Each ear of a robot's fork wrist holds a gear train in oil, and this cover closes it and carries two of its supports; measured on the ear's face from the tilt axis toward the elbow, an idler pin of 12 mm stands 6 mm proud at 91.4 mm, and a shaft's 15 × 35 × 11 mm bearing lies wholly beyond the face at 155.9 mm. At the peak the pin pushes with 4.6 kN across the ear and the bearing with 3.2 kN the other way, and on the tilt axis a screw head stands 7 mm proud. To set the gear mesh the cover must shift 0.25 mm each way along the forearm but not across it, guided by two 4 mm pins in the ear, at 184 mm and 57 mm aside, and 51 mm beyond the tilt axis; the idler pin's axis lies 0.12 mm aside, away from the first of them; 3,000 are needed a year, in coolant splash.

The cover is a bearing housing as much as a lid, so it is cast in A356 and machined. A 6 mm rim lies on the ear, and a raised middle, 16 mm high, makes room for the bearing. The inside is hollowed 10 mm deep, which clears the screw head by 3 mm and leaves a 6 mm wall. A rib stays solid round the idler pin.

The bearing presses into a blind 35 mm seat. The idler pin, in a steel sliding block, and both guide pins enter slots that are 0.5 mm longer than wide, all along the forearm. The cover can thus slide to close the mesh, while the slots' flanks take the forces across. The idler pin can't do without its block: a bare round pin touches a straight flank only along a line, and 4.6 kN on 6 mm of it would press with about 1,500 MPa by Hertz's formula, where the casting yields at 210 MPa. The pin would dent the flank, and the gears would gain play. This slot is therefore 16 mm wide, 16.5 mm long and 7 mm deep, for a block 16 mm square and 6.9 mm thick, with 2 mm corners and a 12 mm bore for the pin. The 0.1 mm keeps the block from standing proud and holding the cover off the ear. The rib round the slot is 32 mm wide and ends 16 mm past the pin's axis, which leaves about 8 mm of metal on each side. Then 4.6 kN on 12 × 5.9 mm is 65 MPa in the block's bore, and on 12 × 6.9 mm 56 MPa on the flank. The block is a piece of its own, and is asked of the wrist's designer, one for each cover; grease holds it in the slot while the cover goes on.

Fourteen M4 screws in 4.5 mm holes clamp it after setting. The rim seals metal to metal with flange sealant, because a gasket would let the bearing move. Two threaded holes push the bonded cover off again, and an M6 port drains the oil.

CAD program (build123d, mm):

```python
"""Side cover, in the wrist's axes: the ear's face is x = 81 and the cover rises toward +x; the tilt axis is y = 0, and the elbow lies toward -y."""

import math
from functools import cache
from typing import NamedTuple
from build123d import *

X = Vector(1, 0, 0)
Y = Vector(0, 1, 0)
SIDES = (1, -1)  # right, left


class Holes(NamedTuple):
    """Like holes: their mouths (or the seats of their screws' heads) and the way out of the metal."""
    at: list
    out: Vector
    kind: str  # tapped, clear, reamed or plain
    size: float
    depth: float
    through: bool = False
    sink: tuple = (0, 0)  # counterbore or spot face above the mouth: across, high
    drilled: float = 0  # a passage that goes on below a thread
    pitch: float = 0  # where it isn't the shop's usual one for the size


class Seat(NamedTuple):
    """A stepped bore: (across, deep) from its mouth."""
    at: tuple
    out: Vector
    steps: list


class Groove(NamedTuple):
    """An O-ring's gland in a flat face."""
    at: tuple
    out: Vector
    bore: float


class Pocket(NamedTuple):
    """A milled flat: its floor, its size, its corner radius and the height that is cleared."""
    floor: Plane
    long: float
    wide: float
    corner: float
    high: float


class Teeth(NamedTuple):
    module: float
    count: int
    start: float
    end: float
    thinned: float = 0.02  # its share of the mesh's backlash, in modules


def polar(r, degrees):
    return r * math.cos(math.radians(degrees)), r * math.sin(math.radians(degrees))


def facing(at, out, spin=0):
    """The plane at a point whose normal is out."""
    side = Y if abs(out.X) > 0.9 else X
    return Plane(at, x_dir=(side - out * side.dot(out)).rotate(Axis((0, 0, 0), out), spin), z_dir=out)


def oblong(u0, u1, v0, v1, r=0):
    return [(u0, v0, r), (u1, v0, r), (u1, v1, r), (u0, v1, r)]


def shifted(corners, by):
    return [(u + by[0], v + by[1], r) for u, v, r in corners]


def clear(at, out, size, grip, sunk=0):
    """Clearance holes, from the seats of the heads through the grip."""
    return Holes([Vector(p) for p in at], out, "clear", size, grip, True, (SINK[size] if sunk else 0, sunk))


def port(at, out, size, passage, sunk=3):
    """Spot-faced threads for plugs and fittings, with the passage behind them."""
    return Holes([Vector(p) for p in at], out, "tapped", size, 12, False, (size + 9, sunk), passage)


def dowelled(at, out, depth, size=6, through=False):
    return Holes([Vector(p) for p in at], out, "reamed", size, depth, through)


def slotted(at, out, depth, size):
    """A slot along y that guides a pin or a sliding block."""
    return Pocket(facing(Vector(at) - out * depth, out), size + SLIDE, size, size / 2 - 0.01, depth)


def n7(outside):
    """A bearing's press seat in a housing."""
    return outside - (0.016 if outside < 50 else 0.024)


def apart(a, b):
    return a.module * (a.count + b.count) / 2


DRAFT, LEAD_IN = 1.2, 0.5
RP_EIGHTH = 9.728  # pipe thread ISO 7 Rp1/8
PITCH = {4: 0.7, 5: 0.8, 6: 1, 8: 1.25, 10: 1.5, 12: 1.75, 16: 1.5, 60: 2, RP_EIGHTH: 0.907}
CLEAR = {4: 4.5, 5: 5.5, 6: 6.6, 8: 9, 10: 11, 12: 13.5, 16: 18}
SINK = {4: 9, 5: 9.5, 6: 11, 8: 14, 10: 17.5, 12: 20, 16: 36}
GLAND_WIDE = 2.8
GLAND_DEEP = 1.6
JOINT = -226
THROAT = -111
WRIST_HALF = 66
EAR_R = 58
EAR_FLOOR = 63
EAR_OUT = 81
CROSS_TEETH, IDLER_TEETH, EAR_TEETH = (Teeth(1.5, count, 68, 80) for count in (20, 66, 56))
TAKE_UP, ECCENTRIC, SLIDE = 0.055, 0.12, 0.5
IDLER_Y = TAKE_UP - apart(EAR_TEETH, IDLER_TEETH)
CROSS_Y = TAKE_UP + IDLER_Y - apart(IDLER_TEETH, CROSS_TEETH)
PIN_HOLE = dowelled([(EAR_FLOOR - 2, IDLER_Y, -ECCENTRIC)], X, 9, 12)._replace(sink=(24, 3))
LID_RIM, LID_HIGH = 6, 16  # the wrist's side covers
SLIDER, SLIDER_CORNER = PIN_HOLE.size + 4, 2  # the square steel block, 6.9 thick, that carries the idler's pin in its slot
SIDE_RECESS = [(IDLER_Y - 36, -43, 8), (36, -35, 34), (36, 35, 34), *shifted([(-36, 43, 8), (-36, 16, 8), (16, 16, 12), (16, -16, 12), (-36, -16, 8)], (IDLER_Y, 0))]  # round a rib that holds the idler's pin
SIDE_BOLTS = clear([(EAR_OUT + LID_RIM - 1, y, s * z) for y, z in ((-217, 20), (-207, 57.5), (-160, 57.5), (-112, 58), (-54, 56), polar(51, 85), polar(51, 30)) for s in SIDES], X, 4, LID_RIM - 1, 3)
SIDE_DOWELS = [(EAR_OUT, -184, 57), (EAR_OUT, 51, 0)]
SIDE_JACKS = Holes([Vector(EAR_OUT, y, z) for y, z in ((-184, -57.5), (-83, 57.5))], -X, "tapped", 4, LID_RIM, True)  # to push the cover off
SIDE_PORT = port([(EAR_OUT + LID_HIGH - 2, -142, -34)], X, 6, LID_HIGH)


def across_x(x):
    return Plane.YZ.offset(x)


def outline(plane, corners):
    """A polygon on a plane; a third number on a corner is its radius."""
    with BuildSketch(plane) as sketch:
        turn = sum(a[0] * b[1] - a[1] * b[0] for a, b in zip(corners, corners[1:] + corners[:1]))
        Polygon(*[c[:2] for c in corners[::1 if turn > 0 else -1]], align=None)
        for u, v, *radius in corners:
            if radius and radius[0]:
                fillet(sketch.vertices().sort_by_distance((u, v, 0))[0], radius[0])
    return sketch.sketch


def turned(profile, plane=Plane.XY, mode=Mode.ADD):
    """Revolves (r, z) corners about the plane's normal."""
    revolve(outline(Plane(plane.origin, x_dir=plane.x_dir, z_dir=-plane.y_dir), profile), Axis(plane.origin, plane.z_dir), mode=mode)


def stepped(start, steps):
    """(r, z) corners of (across, up to) steps."""
    return [(d / 2, z) for (d, end), begin in zip(steps, [start, *(s[1] for s in steps)]) for z in (begin, end)]


def pitch_of(holes):
    return holes.pitch or PITCH[holes.size]


def drill_depth(holes):
    """How far the drill's full diameter goes."""
    return holes.drilled or holes.depth + (0 if holes.through else 2 * pitch_of(holes) if holes.kind == "tapped" else 1)


def drill_size(holes):
    return CLEAR[holes.size] if holes.kind == "clear" else round(holes.size - (pitch_of(holes) if holes.kind == "tapped" else 0.2 * (holes.kind == "reamed")) + 0.001, 1)


def seat_lead(seat):
    """The radius and depth of the edge that leads into a seat."""
    glanded = seat.steps[0][1] == GLAND_DEEP
    return seat.steps[glanded][0] / 2, GLAND_DEEP * glanded


def machine(*features):
    """Bores seats, mills glands and flats, and drills, taps and reams holes in the piece that is being built."""
    down, up = (Align.CENTER, Align.CENTER, Align.MAX), (Align.CENTER, Align.CENTER, Align.MIN)
    for feature in features:
        if isinstance(feature, Seat):
            r, deep = seat_lead(feature)
            wall = [q for p in stepped(0, feature.steps) for q in ([(r + LEAD_IN, deep), (r, deep + LEAD_IN)] if p == (r, deep) else [p])]
            turned([(0, 0), *wall, (0, wall[-1][1])], facing(feature.at, -feature.out), Mode.SUBTRACT)
        elif isinstance(feature, Groove):
            turned(oblong(feature.bore / 2, feature.bore / 2 + GLAND_WIDE, 0, GLAND_DEEP), facing(feature.at, -feature.out), Mode.SUBTRACT)
        elif isinstance(feature, Pocket):
            extrude(outline(feature.floor, oblong(-feature.long / 2, feature.long / 2, -feature.wide / 2, feature.wide / 2, feature.corner)), feature.high, mode=Mode.SUBTRACT)
        else:
            with Locations(*[facing(p, feature.out) for p in feature.at]):
                if feature.kind != "clear":
                    Cylinder(feature.size / 2, feature.depth, align=down, mode=Mode.SUBTRACT)
                if feature.kind == "clear" or not feature.through:
                    Cylinder(drill_size(feature) / 2, drill_depth(feature), align=down, mode=Mode.SUBTRACT)
                if feature.sink[0]:
                    Cylinder(feature.sink[0] / 2, feature.sink[1], align=up, mode=Mode.SUBTRACT)


def ear_plan(rear, less=0):
    """The wrist seen along the tilt axis."""
    high, end = WRIST_HALF - less, EAR_R - less
    return [(rear, -high, 4), (THROAT, -high, 300), (end, 1 - end, end - 1.5), (end, end - 1, end - 1.5), (THROAT, high, 300), (rear, high, 4)]


EAR_DOWEL_HOLES = dowelled(SIDE_DOWELS, X, 6, 4)


@cache
def side_cover_skin():
    with BuildPart() as cover:
        extrude(outline(across_x(EAR_OUT + 2), ear_plan(JOINT + 16, 14)), LID_HIGH - 2, taper=10)
        fillet(cover.faces().sort_by(Axis.X)[-1].edges(), 1.5)
        extrude(outline(across_x(EAR_OUT), ear_plan(JOINT + 2, 2)), LID_RIM, taper=DRAFT)
        extrude(outline(across_x(EAR_OUT), SIDE_RECESS), LID_HIGH - LID_RIM, taper=10, mode=Mode.SUBTRACT)
    return cover.part


SIDE_SEAT = Seat((EAR_OUT, CROSS_Y, 0), -X, [(n7(35), 11), (29, 12)])
PIN_SLOT, DOWEL_SLOTS = slotted((EAR_OUT, IDLER_Y, -ECCENTRIC), -X, 7, SLIDER)._replace(corner=SLIDER_CORNER), [slotted(at, -X, LID_RIM + LEAD_IN, EAR_DOWEL_HOLES.size) for at in SIDE_DOWELS]

with BuildPart() as cover:
    add(side_cover_skin())
    machine(SIDE_SEAT, PIN_SLOT, *DOWEL_SLOTS, SIDE_BOLTS, SIDE_JACKS, SIDE_PORT)

result = cover.part
```
